In a boat's dry steering case one piece holds the gear motor at the right distance from the rudder's gear wheel, carries the position board, and stops the rudder if it is pushed up. With the rudder's axis and the case's ledge as zero, the ledge's round recess is 104 mm wide and centred 13 forward, with M4 threads at 25 forward and ±38 across; the cover begins 5 above the ledge. The motor's axis is 39 forward, with a 22 mm pilot 2.5 high and four M3 threads on a 28 mm circle; the board's M3 posts stand at ±20 across, the 12 mm stock passes upward, and the wheel's 24 mm hub ends 0.5 below the ledge. A knock can put 500 N on the gear teeth; 100 are needed yearly.

Gear distance is the critical size, so the recess locates the plate and the screws only hold it. I mill a disc of 103.9 mm from 6061 aluminium, 0.05 mm smaller all round than its seat. Should it turn a little within the screws' clearance, the motor moves sideways to the gear line, and the distance hardly changes.

Four millimetres of thickness stays under the cover, takes the motor's 2.5 mm pilot in a 22.1 mm hole, and gives the board's posts eight turns of M3 thread.

The stock's hole is 16 mm: wide enough for the 12 mm stock, yet smaller than the wheel's 24 mm hub, which meets the plate after 0.5 mm and stops the rudder from rising. The motor's four screws come from below through 3.4 mm holes, and two 4.5 mm holes take the M4 screws into the ledge.

The model, in CadQuery:

```python
"""Motor plate."""

import math
import cadquery as cq

MODULE = 1
PINION_TEETH = 18
WHEEL_TEETH = 60
GEAR_X = MODULE * (PINION_TEETH + WHEEL_TEETH) / 2
CASE_X = 13
CASE_BORE = 104
MOTOR_PLATE_T, MOTOR_PLATE_SCREWS, GEAR_MOTOR_PCD, RUDDER_BOARD_POSTS = 4, [(25, -38), (25, 38)], 28, [(0, -20), (0, 20)]
CLEAR = {3: 3.4, 4: 4.5, 5: 5.5, 6: 6.6, 8: 9, 10: 11}


def polar(radius, degrees):
    return radius * math.cos(math.radians(degrees)), radius * math.sin(math.radians(degrees))


def ring(pcd, count, start=0, centre=(0, 0)):
    """Places evenly spaced on a pitch circle."""
    return [(centre[0] + x, centre[1] + y) for x, y in (polar(pcd / 2, start + 360 * k / count) for k in range(count))]


GEAR_MOTOR_SCREWS = ring(GEAR_MOTOR_PCD, 4, 45, (GEAR_X, 0))

plate = cq.Workplane("XY").moveTo(CASE_X, 0).circle(CASE_BORE / 2 - 0.05).extrude(MOTOR_PLATE_T)
for d, places in ((16, [(0, 0)]), (22.1, [(GEAR_X, 0)]), (CLEAR[3], GEAR_MOTOR_SCREWS), (CLEAR[4], MOTOR_PLATE_SCREWS), (3, RUDDER_BOARD_POSTS)):
    plate = plate.cut(cq.Workplane("XY").pushPoints(places).circle(d / 2).extrude(MOTOR_PLATE_T))

result = plate
```
